A kiosk speaks to its customers through two small loudspeakers behind the front window. Design the enclosure for one of them.

1. The loudspeaker has a 52 mm square flange, 1.5 mm thick, with holes on a 42 mm square. Its basket is 47 mm across and reaches 32 mm behind the flange.
2. It is held by four 2.9 x 9.5 mm tapping screws from the front.
3. The enclosure is glued on a hollow square foot, 60 mm outside and 52 mm inside, with its front face level with the foot's front.
4. The loudspeaker's middle lies 37 mm above the foot, in line with sound holes in the window.
5. The lead comes up inside the foot, 45 mm behind the front face.
6. It is seen from outside and should look plain and black.
7. Quantity: 240 a year.

At 240 a year a mould is hard to justify, and a closed box with inner bosses is awkward to machine. Printing in PA12 powder makes it in one piece without supports. Loose powder leaves through the loudspeaker's opening.

The box is 62 mm wide, 74 high and 60 deep. Half of 74 puts the loudspeaker's middle 37 mm above the foot, and the depth matches the foot's. The basket needs 32 mm and the rear wall 2.5 mm, so 25.5 mm remain behind it.

Walls are 2.5 mm and the front is 3 mm. The 48 mm opening clears the 47 mm basket. Four bosses, 7 mm across, deepen the front to 9 mm at the screws: after the 1.5 mm flange, 8 mm of screw goes into a 2.2 mm hole.

A 10 mm hole in the underside, 45 mm behind the front, meets the lead.

The model, in CadQuery:

```python
"""Speaker box. Its front lies on z = 0, and y is up."""

import cadquery as cq

SPEAKER_Y = 100
SPEAKER_W = 62
SPEAKER_H = 74
SPEAKER_HOLES = 42
PLINTH = 60
SPEAKER_LEAD_Y = SPEAKER_Y + 15

front = cq.Workplane("XY")
screws = front.rarray(SPEAKER_HOLES, SPEAKER_HOLES, 2, 2)
cavity = (
    cq.Workplane("XY", origin=(0, 0, -3))
    .rect(SPEAKER_W - 2 * 2.5, SPEAKER_H - 2 * 2.5)
    .extrude(-(PLINTH - 2.5 - 3))
)
lead = (
    cq.Workplane("XZ", origin=(0, 0, SPEAKER_Y - PLINTH / 2 - SPEAKER_LEAD_Y))
    .circle(10 / 2)
    .extrude(SPEAKER_H)
)

box = (
    cq.Workplane("XY")
    .rect(SPEAKER_W, SPEAKER_H)
    .extrude(-PLINTH)
    .edges("|Z")
    .fillet(2)
    .cut(cavity)
    .union(screws.circle(7 / 2).extrude(-9, combine=False))
    .cut(front.circle(48 / 2).extrude(-3, combine=False))
    .cut(screws.circle(2.2 / 2).extrude(-9, combine=False))
    .cut(lead)
)

result = box
```
